In a dancing toy, this gear takes the torque from an overload clutch and drives two cranks in step at 100 rpm. All positions are from the front face of a 3.8 mm collar on its 2.5 mm knurled shaft. Two acetal crank gears, with 40 teeth of module 0.5, have their axes 20 mm away and their teeth from -1.6 to 1.4 mm. A fixed bearing boss, 5.4 mm across, ends at -0.9 mm. Ahead, a loose acetal clutch gear with a 4.5 mm bore turns on this part between 4.7 and 8.4 mm. A spring of 6.4 mm inner diameter pushes it forward from this gear with 7.7 N when 5.5 mm long, its far end at 6.9 mm. The clutch's other half, pressed onto the same shaft, must stop at 8.4 mm. One crank may take the full 58 mN·m. We need 200,000 a year.

Driving both cranks 1:1 on 20 mm centres fixes 40 teeth. The load is light: 58 mN·m / 10 mm = 5.8 N on a 3 mm face. Nylon suits, because the crank gears and the clutch gear that rub on it are acetal.

The bearing boss and collar stand inside the width of the teeth. So the wheel is hollowed from behind, 16 mm across and 1.6 mm deep, which leaves a 1.4 mm web that is pressed against the collar.

The web's front face, at 1.4 mm, is the spring's seat, and a 6 mm step 1 mm high centres the coil. From there a 4.3 mm hub runs on to 8.4 mm. It carries the loose clutch gear, and its end stops the other clutch half. One moulded length therefore sets the spring at 5.5 mm, with nothing to adjust.

The 2.45 mm bore is 8.4 mm long, with a lead-in at each end.

CAD program (build123d, mm):

```python
"""Centre gear. Pressed against the shaft's collar, whose front face is at z = -7.5 here. Its long hub bears the clutch gear and stops the dog, the clutch's other half, which sets the spring's length."""

import math
from build123d import *

DRAFT = 1.0
FINE_DRAFT = 0.6
MODULE = 0.5
BACKLASH = 0.1
CRANK_TEETH = 40
LEVELS = [(-9.1, -7.1), (-6.8, -4.8), (-4.5, -2.5), (-1.6, 0.9)]  # back and front faces of the gearbox's wheels: the first back face is also this gear's, the last pair is the clutch gear's
SPACER_D = 4.3
CASE_BACK = -10.6
END_PLAY = 0.15
PRESS = 0.05
SHAFT_D = 2.5
BEARING_L = 2.2
COLLAR_T = 0.75
CLUTCH_SPRING = dict(wire=0.6, outer=7.6, active_coils=3, free_length=11.5, fitted_length=5.5)


def sin(degrees):
    return math.sin(math.radians(degrees))


def cos(degrees):
    return math.cos(math.radians(degrees))


def outline(corners, mirrored=False, grow=0):
    """A face through corners (x, y) or (x, y, radius); mirrored: they are its right half."""
    if mirrored:
        corners = [*corners, *[(-c[0], *c[1:]) for c in corners[::-1]]]
    points = [Vector(*c[:2]) for c in corners]
    if sum(a.cross(b).Z for a, b in zip(points, points[1:] + points[:1])) < 0:
        corners, points = corners[::-1], points[::-1]
    ends, edges = [], []
    for k, here in enumerate(points):
        come, go = (here - points[k - 1]).normalized(), (points[(k + 1) % len(points)] - here).normalized()
        turn = math.atan2(come.cross(go).Z, come.dot(go))
        here += (come + go).normalized().cross(Vector(0, 0, 1)) * (grow / math.cos(turn / 2))
        radius = max(corners[k][2] + math.copysign(1, turn) * grow, 0.4) if len(corners[k]) > 2 else 0
        reach = radius * abs(math.tan(turn / 2))
        ends.append((here - come * reach, here + go * reach, come))
    for k, (start, end, come) in enumerate(ends):
        edges.append(Edge.make_line(ends[k - 1][1], start))
        if (end - start).length > 1e-6:
            edges.append(Edge.make_tangent_arc(start, come, end))
    return Face(Wire(edges))


def prism(shape, wide, narrow, draft=DRAFT):
    """The face, true at z = wide, drawn in by the draft toward z = narrow."""
    face, way = shape.faces()[0], Vector(0, 0, abs(narrow - wide))
    face = face if face.normal_at().Z > 0 else -face
    solid = Solid.extrude_taper(face, way, draft) if draft else Solid.extrude(face, way)
    return Pos(0, 0, wide) * (solid if narrow > wide else solid.mirror(Plane.XY))


def post(x, y, d, tip, root, draft=FINE_DRAFT):
    """A boss or hole along z: d across at its tip, growing by the draft toward its root."""
    at, length = Plane((x, y, tip), x_dir=(1, 0, 0), z_dir=(0, 0, root - tip)), abs(root - tip)
    return Solid.make_cone(d / 2, d / 2 + length * sin(draft) / cos(draft), length, at) if draft else Solid.make_cylinder(d / 2, length, at)


def turned(profile, angle=360):
    """A body about z from corners (radius, z) or (radius, z, fillet)."""
    return Solid.revolve(Plane.XZ * outline(profile), angle, Axis.Z)


DOG_BACK = LEVELS[3][1]
SPRING_SEAT = DOG_BACK - 1.5 - CLUTCH_SPRING["fitted_length"]  # the front face of the centre and crank gears
BEARING_TOP = CASE_BACK + BEARING_L
COLLAR_FRONT = BEARING_TOP + END_PLAY + COLLAR_T


def teeth(count, shift=0.0, first=-90, longer=0):
    """An involute spur gear's face at 20 degrees, with a tooth at the angle `first`."""
    pitch_r = MODULE * count / 2
    base, root, tip = pitch_r * cos(20), pitch_r - MODULE * (1.25 - shift), pitch_r + MODULE * (1 + shift - 0.12 * (shift > 0)) + longer
    involute = lambda r: math.degrees(math.sqrt((r / base) ** 2 - 1) - math.acos(base / r))
    half = lambda r: math.degrees((MODULE * (math.pi / 2 + 2 * shift * sin(20) / cos(20)) - BACKLASH / 2) / (2 * pitch_r)) + involute(pitch_r) - involute(max(r, base))
    foot, edges = max(base, root), []
    for k in range(count):
        at = lambda r, side, k=k: Vector(r, 0).rotate(Axis.Z, first + k * 360 / count + side * half(r))
        for side in (-1, 1):
            edges.append(Edge.make_three_point_arc(at(foot, side), at((foot + tip) / 2, side), at(tip, side)))
            if foot > root:
                edges.append(Edge.make_line(at(root, side), at(foot, side)))
        edges += [Edge.make_line(at(tip, -1), at(tip, 1)), Edge.make_line(at(root, 1), at(root, -1, k + 1))]
    return Face(Wire(edges))


def wheel(count, shift, back, front, first=-90, longer=0):
    return prism(teeth(count, shift, first, longer), back, front, 0)


def shaft_hole(d, back, front):
    return turned([
        (0, back - 1), (d / 2 + 0.25, back - 1), (d / 2 + 0.25, back), (d / 2, back + 0.3), (d / 2, front - 0.3), (d / 2 + 0.25, front),
        (d / 2 + 0.25, front + 1), (0, front + 1),
    ])


def dished_wheel(first):
    """Hollow behind, where the case's bearing boss and the shaft's collar stand in it."""
    back = LEVELS[0][0]
    return wheel(CRANK_TEETH, 0, back, SPRING_SEAT, first) - post(0, 0, 16, COLLAR_FRONT, back - 1, 3)


with BuildPart() as gear:
    add(dished_wheel(-90))
    add([post(0, 0, SPACER_D, DOG_BACK, SPRING_SEAT - 0.5), post(0, 0, 6, SPRING_SEAT + 1, SPRING_SEAT - 0.5)])
    add(shaft_hole(SHAFT_D - PRESS, COLLAR_FRONT, DOG_BACK), mode=Mode.SUBTRACT)

result = gear.part
```
